Turning this screw shifts a small table 15.5 mm either way. Lengths are from the midpoint between its two bushes.

The bushes are brass, bored 6 mm; their inner faces are at 34.5 mm on both sides and they are 8 mm long. They also take the thrust. A brass M10 nut, 20 mm long, travels with the table, and at one end of its stroke it reaches the bush's face on the knob's side. The knob starts at 43.2 mm and takes the shaft 15 mm deep; its M4 set screw bears at 50.2 mm. A wave washer behind the knob takes up end play, so the screw must never jam between the bushes.

Normal effort is a finger's. Turned hard into the stop, the thrust may reach about 470 N. It's wiped with alcohol and only lightly oiled. 300 a year.

Stainless 303 turns easily, doesn't rust when the oil is wiped off, and runs well in brass. The whole screw is a lathe part, 100.7 mm long.

The middle carries M10 over 63 mm. At each end an 8 mm neck gives the threading tool room to run out. At the end of the stroke the nut overhangs the thread by 3 mm, and 17 mm stay engaged.

The necks end in shoulders that run on the bushes. An 8 mm shoulder on a 6 mm bore has 22 mm² of contact, so 470 N makes 21 MPa, which brass stands easily. One shoulder sits 0.5 mm short of its bush; that is the end play the wave washer takes up.

The journals are 5.96 mm, for 0.04 mm of play. The knob's end runs on to 58.2 mm and has a flat 8 mm long under the set screw, so that any burr it raises stays below the round and the knob still comes off.

CAD program (CadQuery, mm):

```python
"""Cross screw. Origin midway between the bushes; the knob's end is +z."""

import cadquery as cq

WAVE_GAP = 0.7  # fitted height of the wave washer behind the knob
RUN = 0.04  # play of running fits, off the shaft
FLAT_DEPTH, FLAT_L = 0.8, 8  # under the set screws
TABLE_W = 85
PLATE_T = 8
PLATE_Y = TABLE_W / 2 - PLATE_T  # the bushes' inner faces, flush with the plates that hold them
CROSS_D, CROSS_NECK_D, CROSS_NECK_L, CROSS_JOURNAL_D, CROSS_FLOAT = 10, 8, 3, 6, 0.5
CROSS_KNOB_SEAT = 15
CROSS_KNOB_SCREW = 7
CROSS_KNOB_Y = -TABLE_W / 2 - WAVE_GAP


def turn(*outline):
    """Revolves an outline of (diameter, z) corners about z."""
    return cq.Workplane("XZ").polyline([(d / 2, z) for d, z in outline]).close().revolve(360, (0, 0), (0, 1))


def shaft_flat(d, z):
    """The flat for a set screw, on the +y side of a shaft along z."""
    return cq.Workplane("XY").box(d, d, FLAT_L).translate((0, d - FLAT_DEPTH, z))


journal = CROSS_JOURNAL_D - RUN
rear, tail, nose = CROSS_FLOAT - PLATE_Y, -TABLE_W / 2, CROSS_KNOB_SEAT - CROSS_KNOB_Y
thread = PLATE_Y - CROSS_NECK_L
screw = turn(
    (0, tail), (journal - 1, tail), (journal, tail + 0.5), (journal, rear), (CROSS_NECK_D, rear), (CROSS_NECK_D, -thread), (CROSS_D, 1 - thread),
    (CROSS_D, thread - 1), (CROSS_NECK_D, thread), (CROSS_NECK_D, PLATE_Y), (journal, PLATE_Y), (journal, nose - 0.5), (journal - 1, nose), (0, nose),
).cut(shaft_flat(CROSS_JOURNAL_D, CROSS_KNOB_SCREW - CROSS_KNOB_Y))

result = screw
```
